Two arms at the stern of an underwater robot each hold a roller that runs along the tank's wall. The arm stands on the aft face of a 20 mm plate, which has two 5.5 mm holes, 7 mm above and below the arm's middle line. The roller is 44 mm across and 20.4 mm long, with a bore of 8.2 mm. Its axis is upright, 141 mm aft of the plate, and its middle is 1.5 mm above that line. It runs on a shoulder screw with a shoulder of 8 x 30 mm and an M6 thread 11 mm long. Allow a 1 kN bump along the arm and 200 N across it at the roller. Twelve arms a year work submerged.

The roller needs support above and below, so the arm ends in a fork. It is milled from 6061-T6 plate and anodised; welding up so small a fork would only add distortion.

The slot is 21 mm high, which leaves the roller 0.6 mm of end play, and its floor stays 5 mm clear of the roller's rim. The upper jaw is 9 mm thick with an 8.1 mm hole. Slot and jaw add up to the 30 mm shoulder, so tightening the screw can't pinch the roller. The lower jaw is 12 mm thick and holds the whole thread. Both jaws end 11 mm past the axis, so the roller touches the wall first, by 11 mm.

The shank is 20 x 26 mm. A side load of 200 N at 141 mm, over half the foot's width, pulls each M5 foot screw with 200 x 141/10/2 = 1.4 kN. Their threads are 14 mm deep.

The model, in CadQuery:

```python
"""Roller arm. Origin on the plate's aft face, on the arm's middle line; +x points aft, +y up."""

import cadquery as cq

SIDES = (-1, 1)
PITCH = {3: 0.5, 4: 0.7, 5: 0.8, 6: 1, 8: 1.25, 10: 1.5, 12: 1.75}
TAP_DRILL = {3: 2.5, 4: 3.3, 5: 4.2, 6: 5, 8: 6.8, 10: 8.5, 12: 10.2}
ARM_W = 20
ARM_H = 26
ARM_L = 141
ARM_BOLT = 7
ARM_FORK = (-21, -9, 12, 21)
WALL_ROLLER_D = 44
SHOULDER_SCREW_D = 8


def sink(body, plane, points, d, depth):
    return body.copyWorkplane(plane).pushPoints(points).circle(d / 2).cutBlind(depth)


def tap(body, plane, points, m, depth):
    """A blind thread with its deeper core hole."""
    body = sink(body, plane, points, m, depth)
    return sink(body, plane, points, TAP_DRILL[m], depth + 2.5 * PITCH[m])


low, floor, ceiling, high = ARM_FORK
throat = ARM_L - WALL_ROLLER_D / 2 - 5
tip = ARM_L + 11

arm = (
    cq.Workplane("XY")
    .polyline(
        [
            (0, -ARM_H / 2),
            (throat - 10, -ARM_H / 2),
            (throat - 10, low),
            (tip, low),
            (tip, floor),
            (throat, floor),
            (throat, ceiling),
            (tip, ceiling),
            (tip, high),
            (throat - 10, high),
            (throat - 10, ARM_H / 2),
            (0, ARM_H / 2),
        ]
    )
    .close()
    .extrude(ARM_W / 2, both=True)
)

# Rounds the outline's hollow corners for the cutter, and its outer ones for the hand.
hollow = cq.selectors.BoxSelector(
    (throat - 11, -ARM_H / 2 - 1, -ARM_W), (throat + 1, ARM_H / 2 + 1, ARM_W)
)
arm = arm.edges("|Z").edges(hollow).fillet(4.5)
arm = arm.edges("|Z and (<X or >X or <Y or >Y)").fillet(2)

top = cq.Workplane("XZ", origin=(ARM_L, high, 0))
arm = sink(arm, top, [(0, 0)], SHOULDER_SCREW_D + 0.1, high - ceiling)
arm = sink(arm, top, [(0, 0)], 6, high - low)

arm = tap(arm, cq.Workplane("YZ"), [(s * ARM_BOLT, 0) for s in SIDES], 5, 14)

result = arm
```
